Two of these keep a bale clamp from lifting off a forklift's lower carriage bar; they are idle in normal work, but if the arms catch while lowering, each takes about 5 kN. From the back of the clamp's frame, a steel block 47 mm deep and 125 mm long, with two M12 holes 90 mm apart at 23.5 mm, stands above the part on a 2 mm shim, its underside 0.5 mm above the bar's; the bar's lip lies between 50.5 and 66.5 mm, is 13 mm high and has a 20 degree back face. The clamp must slide sideways with 1 to 2 mm of gap, nothing may hang more than 25 mm below the bar, the part must come off from below to dismount the clamp, and 400 are needed a year.

The hook is an L, milled from S355 bar: a foot 18.5 mm thick under the bar and a lip 13 mm high behind it. The foot stands 1.5 mm clear of the carriage and the lip about 1.9 mm, and the lip's front follows the 20 degree face, so the clamp slides freely but can't rise or swing away.

With 5 kN at the back edge of the bar, the foot bends most at the screws, 43 mm away. Even with the countersinks taken right through, it sees 5,000 x 43 / (71 x 18.5² / 6) = 53 MPa. The foot pries on its front edge, so the screws take 5,000 x 66.5 / 23.5 = 14 kN, or 7 kN on each M12.

The screws go in from below and are countersunk, so no head hangs down to catch. The underside is 20 mm below the bar, inside the 25 mm allowed. At 125 mm the hook is as long as its block.

The part in CadQuery (millimetres):

```python
"""Lower hook."""

from math import radians, tan
import cadquery as cq

HEAD_T = 22
RAIL_D = 45
BEAM_T = 15
ROOT_T, SPACER_T = 25, 6
CARRIER_D = 55
CARRIER_Y = ROOT_T + SPACER_T
RAIL_Y = CARRIER_Y + (CARRIER_D - HEAD_T) / 2
BEAM_Y = RAIL_Y + RAIL_D
BEAM_BACK = BEAM_Y + BEAM_T
ARM_HOLE = 13.5
CARRIAGE_Y = 158
LIP_T, LIP_H, LIP_ANGLE, HOOK_GAP = 16, 13, 20, 1.5
LIP_SLOPE = LIP_H * tan(radians(LIP_ANGLE))
HOOK_SCREW = 45
HOOK_L = 125
BLOCK_T = 47
LOW_HOOK_D = 85.5
LOW_HOOK_FOOT = 18.5
LOW_SINK = 26.9
LOW_LIP_Y = CARRIAGE_Y + LIP_T + HOOK_GAP - BEAM_BACK
LOW_SCREWS = [(BLOCK_T / 2, s * HOOK_SCREW) for s in (1, -1)]  # (y, x), on the underside

foot, lip = LOW_HOOK_FOOT, LOW_HOOK_FOOT + LIP_H
hook = (
    cq.Workplane("YZ")
    .polyline([
        (0, 0),
        (LOW_HOOK_D, 0),
        (LOW_HOOK_D, lip),
        (LOW_LIP_Y + LIP_SLOPE, lip),
        (LOW_LIP_Y, foot),
        (0, foot),
    ])
    .close()
    .extrude(HOOK_L / 2, both=True)
    .copyWorkplane(cq.Workplane("YX"))
    .pushPoints(LOW_SCREWS)
    .cskHole(ARM_HOLE, LOW_SINK, 90)
)

result = hook
```
